- Four motor leads leave a robot's elbow here. The piece holds the rubber insert that grips and seals them.
- Elbow: a flat machined boss with a 30 mm bore, 12 deep, and three M4 threads on a 50 mm circle.
- Insert: split rubber, 24.6 across when free and 12 long, with two leads of 6.5 and two of 5. It is pushed in from outside.
- Leads bend away sideways as soon as they are out; nothing moves in use.
- Hosing, and some spatter.
- 1,000 are needed each year.

The leads bend right at the mouth, so the piece should be kind to their sheaths and needs little strength. Acetal does that, doesn't rust, and turns cleanly from bar with no mould to pay for.

A 29.6 mm spigot, 6 long, drops into the elbow's 30 mm bore. A flange 64 across and 5 thick lies on the boss, with three 4.5 mm holes drilled on the 50 mm circle. The neck is 36 mm at its foot, which leaves 3.5 mm beside the M4 heads, and tapers to 32 at its end, 12 mm off the boss.

The 24 mm bore squeezes the insert by 0.6 mm, which closes its split round the leads. Both ends of the bore are chamfered, the outer one to 26 mm, so that the insert starts easily.

Under a bare flange, hosed water would creep in and past the spigot, which has 0.2 mm of play all round, into the elbow. So a groove in the flange's underside, from 34 to 39.6 mm across and 1.5 deep, takes a bought NBR O-ring, 34 x 2, which the boss squeezes by 0.5 mm. The ring lies inside the three screws, whose threads in the elbow are blind, so no water gets in by them either. The flange still lies hard on the boss; on a flat rubber gasket it could bow between its screws.

CAD program (CadQuery, mm):

```python
"""Lead outlet."""

import cadquery as cq

CLEARANCE = {3: 3.4, 4: 4.5, 5: 5.5, 6: 6.6, 8: 9.0, 10: 11.0}


def turned(steps):
    """A closed outline of (diameter, level), revolved."""
    return cq.Workplane("XY").polyline([(d / 2, level) for d, level in steps]).close().revolve(360, (0, 0, 0), (0, 1, 0))


OUTLET_GRIP = 5
OUTLET_HOLES = cq.Workplane("XZ").polarArray(50 / 2, 90, 360, 3).circle(CLEARANCE[4] / 2).extrude(-OUTLET_GRIP)
OUTLET_STEPS = [(26, -6), (29.6, -6), (29.6, 0), (64, 0), (64, 3.5), (61, 5), (36, 5), (32, 12), (26, 12), (24, 10), (24, -5)]
OUTLET_GROOVE = [(34, 0), (39.6, 0), (39.6, 1.5), (34, 1.5)]  # under the flange, for an O-ring 34 x 2, squeezed by 25%

outlet = turned(OUTLET_STEPS).cut(OUTLET_HOLES).cut(turned(OUTLET_GROOVE))

result = outlet
```
